This panel closes the front of a steel-framed workshop cart and leaves an opening for a drawer cabinet. Heights are from the floor, widths from the cart's centre line.

- Frame: outer faces at ±398, underside at 160.
- Corner panels: on the frame's sides, inner faces at ±398. They reach forward past this panel's side edges, flush with its front.
- Deck: its turned-down lip ends at 875, directly above the panel.
- Drawer surround: 570 wide, from 224 to 598, standing in the opening.
- M6 threads in the frame: at ±351, heights 242, 575 and 823; and at ±98, height 823.

The frame is welded, so a thread may be up to 1 mm out. The panel carries nothing but must survive knocks and coolant, and one person must be able to lift it off. We build 60 carts a year.

A flat sheet is enough here: the frame backs it near its edges and eight screws hold it. I make it 2 mm steel, laser cut and powder coated. At 794 x 714 mm, less the opening, it weighs 351,000 mm² x 2 mm x 7.85 g/cm³ = 5.5 kg, an easy lift.

The top edge stops at 874, 1 mm under the deck's lip. Each side has the same gap: the panel is 794 mm wide, and the corner panels stand 796 mm apart. A panel of the full 796 mm would jam if the frame were welded slightly narrow or the sheet cut slightly wide. The opening is 572 x 376 mm, which leaves 1 mm all round the surround. That keeps 63 mm of sheet below the opening and 111 mm at each side, so the panel stays in one piece and can be handled without a stiffener.

The holes are 8 mm for M6 screws. They give 1 mm of movement each way, which covers the error in the frame. Outer corners have a 1 mm radius to take off the sharp point.

The part in CadQuery (millimetres):

```python
"""Front panel, drawn lying flat: x is the width from the cart's centre line, y the height from the floor, z out of the cart."""

import cadquery as cq

LOOSE = 8
WIDTH = 800
SKIRT = 160
DECK = 925
LIP = 50
SHEET = 2
SEAM = 1
TUBE = 60
FLOOR_T = 4
SIDE = WIDTH / 2
FRAME_Y = SIDE - SHEET
FLOOR = SKIRT + TUBE + FLOOR_T
SCREW_IN = 49  # panel screws, from a corner
FRONT_SCREW_Z = (242, 575, 823)
FRONT_SCREW_Y = 98
SURROUND_W = 570
SURROUND_TOP = 598

EDGE_Y = (SCREW_IN - SIDE, SIDE - SCREW_IN)
PANEL_TOP = DECK - LIP - SEAM
PANEL_SCREWS = [(y, z) for y in EDGE_Y for z in FRONT_SCREW_Z] + [(side * FRONT_SCREW_Y, FRONT_SCREW_Z[-1]) for side in (-1, 1)]


def make_front_panel():
    return (
        cq.Workplane("XY")
        .moveTo(0, (SKIRT + PANEL_TOP) / 2)
        .rect(2 * (FRAME_Y - SEAM), PANEL_TOP - SKIRT)  # clear of the corner panels
        .extrude(SHEET)
        .edges("|Z")
        .fillet(1)
        .faces(">Z")
        .workplane(origin=(0, 0, 0))
        .moveTo(0, (FLOOR + SURROUND_TOP) / 2)
        .rect(SURROUND_W + 2 * SEAM, SURROUND_TOP - FLOOR + 2 * SEAM)
        .cutThruAll()
        .faces(">Z")
        .workplane(origin=(0, 0, 0))
        .pushPoints(PANEL_SCREWS)
        .hole(LOOSE)
    )


result = make_front_panel()
```
